- Job: roof of a small guard round a floor-level safety scanner. It also shields the top of the scanner's window from the front.
- Datum: the shelf under the scanner, and the guard's front plane.
- It sits on two upright 2 mm cheeks whose outer faces are 80 mm apart. Their level top edges are 90 mm above the shelf and run from 4.2 to 97 mm behind the front plane.
- The laser beam leaves between 34 and 72 mm above the shelf. Nothing may hang into that band.
- The scanner is 84 mm high.
- Knocks from shoes and pallet trucks; indoor dust.
- Two per cell, 200 cells a year.

One bent strip does both jobs. It is 2 mm DC01, cut by laser, folded once and tumbled, then welded to the cheeks.

The strip is 80 mm wide, flush with the cheeks' outer faces. Its roof reaches 97 mm back, to the end of their level edges. At the front it turns down in a lip, 19 mm high outside, that ends 73 mm above the shelf, 1 mm over the top of the beam's band. The lip is meant to cover as much of the window as it can without cutting the scanner's view, and it stiffens the roof's front edge. The 1 mm is for the fold's tolerance: with a lip drawn right down to 72 mm, one folded 0.3 mm too long hangs 0.3 mm into the band. Here it still stays 0.7 mm clear.

The inside bend radius is 2 mm, so the curve ends 4 mm behind the front plane. The cheeks begin at 4.2 mm. The roof therefore lies flat on them and doesn't ride up on the bend.

The model, in CadQuery:

```python
"""Guard cap. The guard's roof, with a lip over the scanner's window.
z = 0 on the cheeks' top edges, 90 mm above the shelf; y = 0 on the guard's front plane, and the roof runs back toward -y."""

import cadquery as cq

GUARD = (80, 115, 90)
GUARD_SLOT = (34, 72, 42)
LIP_CLEAR = 1  # from the beam's band up to the lip, for the fold's tolerance
SHEET = 2
SHEET_BEND = 2

lip = GUARD_SLOT[1] + LIP_CLEAR - GUARD[2]
back = 18 - GUARD[1]
outer_bend = SHEET_BEND + SHEET

result = (
    cq.Workplane("YZ")
    .moveTo(0, lip)
    .lineTo(0, SHEET - outer_bend)
    .tangentArcPoint((-outer_bend, outer_bend))
    .lineTo(back, SHEET)
    .lineTo(back, 0)
    .lineTo(-outer_bend, 0)
    .tangentArcPoint((SHEET_BEND, -SHEET_BEND))
    .lineTo(-SHEET, lip)
    .close()
    .extrude(GUARD[0] / 2, both=True)
)
```
